Each tooth of a 200 V servo stator gets a former for 60 turns of 0.6 mm wire, 36,000 a year, in a winding that runs at about 120 °C. Radii are from the motor's axis: the tooth is 5.6 mm wide and 32 mm long, with a shoe that ends at 21.9; a yoke closes the slot at 31.7; and the next coils stand at 30° to either side, with two layers of 0.13 mm paper between. The coil's ends go to two 1 mm pins at radius 32, 6 mm apart and parallel to the axis, which must stand 3.3 mm out of the former's rear end to reach a circuit board.

The former insulates the coil from the steel and holds its shape during winding. Flame-retardant PBT with 30 % glass stands 120 °C and fills thin walls, and it is moulded round the two pins, which sit 3 mm deep.

- The window is 5.8 by 32.2 mm, 0.2 over the tooth. It opens by 0.5° a side outward, so the core slide draws.
- Walls and flanges are 0.8 mm, to leave room for copper. The window's taper thins the walls to 0.72 mm at the head.
- The slot is a wedge, so the flanges differ: 11.4 mm wide at the foot and 16 mm at the head. Against the next coil that leaves 0.32 and 0.44 mm, enough for the paper.
- Between them, 8 mm of height and a build of 2 to 4.3 mm give 25 mm² a side, for 17 mm² of copper.
- The head ends at 31.5, just inside the yoke.
- A thicker block at the rear end holds the pins. It stands beyond the core, so it may reach past the yoke's inner face.

CAD program (CadQuery, mm):

```python
"""Bobbin. X runs out along the tooth, from the motor's axis."""

import math

import cadquery as cq

SHEET = 0.5
SHEETS = 64
STACK = SHEET * SHEETS
TOOTH_WIDTH = 5.6
BOBBIN_WALL, BOBBIN_FOOT, BOBBIN_HEAD = 0.8, 21.9, 31.5
BOBBIN_FOOT_SIZE, BOBBIN_HEAD_SIZE = (11.4, 38.4), (16, 42.4)
TERMINAL = 1
TERMINAL_RADIUS = 32
TERMINAL_SPACING = 6
TERMINAL_SINK = 3
TERMINAL_BLOCK = (2.6, 9, 4.5)


def facing_back(z):
    """A rear face, for holes that are drilled toward the front."""
    return cq.Workplane(cq.Plane(origin=(0, 0, z), xDir=(1, 0, 0), normal=(0, 0, -1)))


BOBBIN_WINDOW = (TOOTH_WIDTH + 0.2, STACK + 0.2)
BOBBIN_BARREL = tuple(size + 2 * BOBBIN_WALL for size in BOBBIN_WINDOW)

back = -BOBBIN_HEAD_SIZE[1] / 2
length = BOBBIN_HEAD - BOBBIN_FOOT
bobbin = (
    cq.Workplane("YZ", origin=(BOBBIN_FOOT, 0, 0))
    .rect(*BOBBIN_BARREL)
    .extrude(length)
    .edges("|X")
    .fillet(BOBBIN_WALL)
)
for x, size in ((BOBBIN_FOOT, BOBBIN_FOOT_SIZE), (BOBBIN_HEAD - BOBBIN_WALL, BOBBIN_HEAD_SIZE)):
    flange = cq.Workplane("YZ", origin=(x, 0, 0)).rect(*size).extrude(BOBBIN_WALL).edges("|X").fillet(2)
    bobbin = bobbin.union(flange)
bobbin = bobbin.union(
    cq.Workplane("XY", origin=(BOBBIN_HEAD - BOBBIN_WALL, 0, back)).box(
        *TERMINAL_BLOCK, centered=(False, True, False)
    )
)

# The window widens by half a degree a side toward the head.
widening = 2 * length * math.tan(math.radians(0.5))
window = (
    cq.Workplane("YZ", origin=(BOBBIN_FOOT, 0, 0))
    .rect(*BOBBIN_WINDOW)
    .workplane(offset=length)
    .rect(*(size + widening for size in BOBBIN_WINDOW))
    .loft()
)
bobbin = bobbin.cut(window)

result = (
    bobbin.copyWorkplane(facing_back(back))
    .center(TERMINAL_RADIUS, 0)
    .rarray(1, TERMINAL_SPACING, 1, 2)
    .hole(TERMINAL, TERMINAL_SINK)
)
```
